- Holds the foot of a drone's landing leg on its skid.
- Both are 18 mm drawn tubes with 1.5 mm walls, and their axes cross at 90 degrees. The skid runs on through; the leg ends 10.5 mm from the skid's axis.
- The skid has a 3.2 mm cross hole at this place, square to both tubes and 2 mm from its axis toward the leg.
- Foam sleeves on the skid touch the floor 13 mm below its axis. The nearest begins 24 mm along from the leg's axis. This part must stay off the floor.
- Each leg brings down 147 N in a heavy landing, and the skid may be dragged sideways over rough ground.
- Either tube may need replacing after a bad landing.
- Mud, water and grit; 800 a year.

Two tubes at right angles ask for one block with two bores, so I mill it from 6061. Welding the tubes would stop either being changed alone.

The skid's bore runs the full 35 mm length. That leaves 6.5 mm to the foam on the near side. The body is 23 mm across, so it sits 1.5 mm above a flat floor until the foam is squeezed; whether it stays clear in a heavy landing has to be tested. The leg's bore is 37.5 mm deep and stops at the leg's end, 1.5 mm clear of the skid.

Both bores are 0.15 mm over the tube. A 1.2 mm slit runs down from the leg's mouth into the skid's bore, and two M3 screws, one on each side of the leg, draw it together. A bolt through the given cross hole pins the skid, so dragging can't slide or turn it even if the clamp slackens.

The model, in build123d:

```python
"""Skid tee. Two screws close its slit on the leg."""

import math
from build123d import *

CLEAR = {3: 3.4, 4: 4.5}
SPOT_D = 6.4
SEAT = 0.15
SLIT = 1.2
LEG_D = 18
LEG_FOOT = 10.5
TEE_D, TEE_L, TEE_H, EAR_W, TEE_SCREW = 23, 35, 48, 10, (13.5, 22)
TEE_SLIT_FROM = 7
TEE_BOLT_HOLE, TEE_BOLT_OFF = 3.2, 2  # a bolt through each tee and the tube that runs on through it
LOW = (Align.CENTER, Align.CENTER, Align.MIN)
DOWN = (0, 0, -1)
FORE = (1, 0, 0)
AFT = (-1, 0, 0)
LEFT = (0, 1, 0)
BOTH = (-1, 1)


def polar(radius, angle):
    return radius * math.cos(math.radians(angle)), radius * math.sin(math.radians(angle))


def bore(d, depth, along, *mouths):
    """Plain holes in the part being built."""
    with Locations(*[Plane(mouth, z_dir=along).location for mouth in mouths]):
        Cylinder(d / 2, depth, align=LOW, mode=Mode.SUBTRACT)


def lead_in(d, size, along, *mouths):
    """Chamfers at the mouths of holes."""
    with Locations(*[Plane(mouth, z_dir=along).location for mouth in mouths]):
        Cone(d / 2 + size, d / 2 - size, 2 * size, align=LOW, mode=Mode.SUBTRACT)


def block(x, y, z, mode=Mode.ADD):
    """A box between two values on each axis."""
    with Locations((sum(x) / 2, sum(y) / 2, sum(z) / 2)):
        Box(abs(x[1] - x[0]), abs(y[1] - y[0]), abs(z[1] - z[0]), mode=mode)


def hollow_corners(sketch):
    """The vertices at which a sketch's outline turns inward."""
    face = sketch.faces()[0]
    ring = [Vector(*polar(0.05, 15 * k + 7), 0) for k in range(24)]
    return ShapeList(v for v in sketch.vertices() if sum(face.is_inside(Vector(v) + r) for r in ring) > 13)


def pinch_holes(along, *middles):
    """A spot face and a clearance hole in one ear, a thread in the other."""
    way = Vector(*along)
    mouths = [Vector(*p) - way * (EAR_W / 2) for p in middles]
    bore(SPOT_D, 10, -way, *mouths)
    bore(3, EAR_W + 3, way, *mouths)
    bore(CLEAR[3], EAR_W / 2, way, *mouths)


r = TEE_D / 2
with BuildPart() as tee:
    with BuildSketch(Plane.YZ):
        Circle(r)
        Rectangle(TEE_D, r + 1, align=(Align.CENTER, Align.MIN))
    extrude(amount=TEE_L / 2, both=True)
    with BuildSketch(Plane.XY.offset(r + 1)) as socket:
        Circle(r - 0.3)
        RectangleRounded(TEE_L - 0.6, EAR_W, 1)
        fillet(hollow_corners(socket.sketch_local), 4.2)
    extrude(amount=TEE_H - r - 1)
    bore(LEG_D + SEAT, TEE_L, FORE, (-TEE_L / 2, 0, 0))
    lead_in(LEG_D + SEAT, 0.5, FORE, (-TEE_L / 2, 0, 0))
    lead_in(LEG_D + SEAT, 0.5, AFT, (TEE_L / 2, 0, 0))
    bore(LEG_D + SEAT, TEE_H - LEG_FOOT, DOWN, (0, 0, TEE_H))
    lead_in(LEG_D + SEAT, 0.5, DOWN, (0, 0, TEE_H))
    pinch_holes(LEFT, *[(s * TEE_SCREW[0], 0, TEE_SCREW[1]) for s in BOTH])
    bore(TEE_BOLT_HOLE, TEE_D, LEFT, (0, -r, TEE_BOLT_OFF))
    block((-TEE_L, TEE_L), (-SLIT / 2, SLIT / 2), (TEE_SLIT_FROM, TEE_H), Mode.SUBTRACT)

result = tee.part
```
